- Fixed inside a removable steel cover, it presses an interlock switch when the cover is on.
- Datum: z up from the bench, y back from the cabinet's front, x from mid-width.
- The switch's plunger is upright at x −85, y 288.5. Its free tip is at z 75; it closes at z 73 and bottoms at z 69. Allow 5 N.
- The cover's inner face passes through y 297.3, z 71, and leans forward going up, 63° from horizontal. Its lower edge is at about z 69.
- On that face, a fan ends at x −114 and a window starts at x −67.
- The cover is lifted off and replaced by hand about twice a year.
- 100 a year.

The plunger needs a level face, but the cover slopes. A strip of 1.5 mm steel with one bend joins the two: a 36 mm leg lies flat on the cover for spot welds, and a 16 mm foot runs level over the plunger.

The foot's underside is at z 71, midway between closing and bottoming. The cover can therefore sit 2 mm high or low before the switch fails to close or is crushed. The strip is 20 mm wide, so sideways play in the cover does not matter.

Bending is slight: 5 N at about 9 mm gives 45 N·mm on a section modulus of 7.5 mm³, or 6 MPa. Laser cutting and one press-brake stroke need no tooling, and the striker is powder coated with the cover.

The model, in FreeCAD:

```python
"""Striker. Y and z are from the brief's datum; x is from the strip's middle, which goes at x -85, over the plunger."""

import math

import FreeCAD as App
import Part
from FreeCAD import Vector

T = 1.5
BEND = 1.5
DEPTH = 300
SLOPE, FACE, TOP_W = 60, 266, 48
NOSE = (0, 72)
KNEE = (DEPTH, 69)
BROW = (FACE * math.cos(math.radians(SLOPE)), NOSE[1] + FACE * math.sin(math.radians(SLOPE)))
CROWN = (BROW[0] + TOP_W, BROW[1])
STRIKER_Z = 71
STRIKER_W = 20
STRIKER_LEG = 36
BACK_UP = Vector(0, CROWN[0] - KNEE[0], CROWN[1] - KNEE[1]).normalize()
BACK_NORMAL = Vector(0, BACK_UP.z, -BACK_UP.y)


def folded(points, length, bend=BEND):
    """A bent strip: the points run along one face, and the metal lies to their left."""
    start, corner, end = points
    a = (corner - start).normalize()
    b = (end - corner).normalize()
    left_a = Vector(1, 0, 0).cross(a)
    left_b = Vector(1, 0, 0).cross(b)
    middle = (left_a + left_b).normalize()

    # Both bend radii share one centre
    centre = corner + (left_a + left_b) * ((bend + T) / (1 + a.dot(b)))
    p1, p2, p3 = [centre - d * (bend + T) for d in (left_a, middle, left_b)]
    q1, q2, q3 = [centre - d * bend for d in (left_a, middle, left_b)]
    start_back = start + left_a * T
    end_back = end + left_b * T

    section = Part.Wire([
        Part.LineSegment(start, p1).toShape(),
        Part.Arc(p1, p2, p3).toShape(),
        Part.LineSegment(p3, end).toShape(),
        Part.LineSegment(end, end_back).toShape(),
        Part.LineSegment(end_back, q3).toShape(),
        Part.Arc(q3, q2, q1).toShape(),
        Part.LineSegment(q1, start_back).toShape(),
        Part.LineSegment(start_back, start).toShape(),
    ])
    return Part.Face(section).extrude(Vector(length, 0, 0))


# The leg lies against the inside of the back, T in from its outer face
root_y = KNEE[0] - (T + (STRIKER_Z - KNEE[1]) * BACK_NORMAL.z) / BACK_NORMAL.y
root = Vector(-STRIKER_W / 2, root_y, STRIKER_Z)
top = root + BACK_UP * STRIKER_LEG
striker = folded([root - Vector(0, 16, 0), root, top], STRIKER_W)

result = striker
Part.show(result)
```
